Two of these carry each folding arm of a drone, one from above and one from below, in place of a through pin, because a cable loom crosses the hinge between them. The fork's outer faces are 30 mm apart and its slot is 20 mm wide, with a 6.00 mm hole in each cheek; the arm's bronze bearings have a 6.00 mm bore, and the middle 10 mm must stay free. Flight loads go through a separate lock, so the pin sees only the weight of the loose arm, about 110 N sideways, and hand folding in all weathers. An arm must be replaceable in the workshop, though the pin's inner end can't be reached. Yearly need: 400.

From the fork's outer face to the free middle is (30 - 10) / 2 = 10 mm, and that is the pin's length. The outer 5 mm, in the cheek, is 6.03 mm for a press fit. The inner 5 mm is 5.97 mm and runs in the bearing. A 0.3 mm chamfer leads it in.

Since nothing can push it out from inside, I run an M3 thread through it, and a screw then draws it out. That leaves a ring of 21 mm², and 110 N gives only about 5 MPa of shear. Wear matters more than strength.

I choose stainless 420, which hardens to 48 HRC and stands rain. The pin is turned and tapped soft, hardened, and then ground on both diameters, because the two fits differ by only 0.06 mm.

The model, in CadQuery:

```python
"""Hinge pin. Tight in the fork and running in the bush; a screw in its thread draws it out when an arm is changed."""

import cadquery as cq

PIN_D = 6
FORK_GAP = 20
FORK_H = 30
LOOM_GAP = 10


def turned(profile):
    """Revolves a profile of (diameter, height) points."""
    points = [(d / 2, h) for d, h in profile]
    return cq.Workplane("XZ").polyline(points).close().revolve(360, (0, 0), (0, 1))


PIN_SEAT, PIN_LENGTH = (FORK_H - FORK_GAP) / 2, (FORK_H - LOOM_GAP) / 2
PIN_TURNED = [(PIN_D + 0.03, 0), (PIN_D + 0.03, PIN_SEAT), (PIN_D - 0.03, PIN_SEAT), (PIN_D - 0.03, PIN_LENGTH - 0.3), (PIN_D - 0.63, PIN_LENGTH)]

pin = turned([(3, 0), *PIN_TURNED, (3, PIN_LENGTH)])

result = pin
```
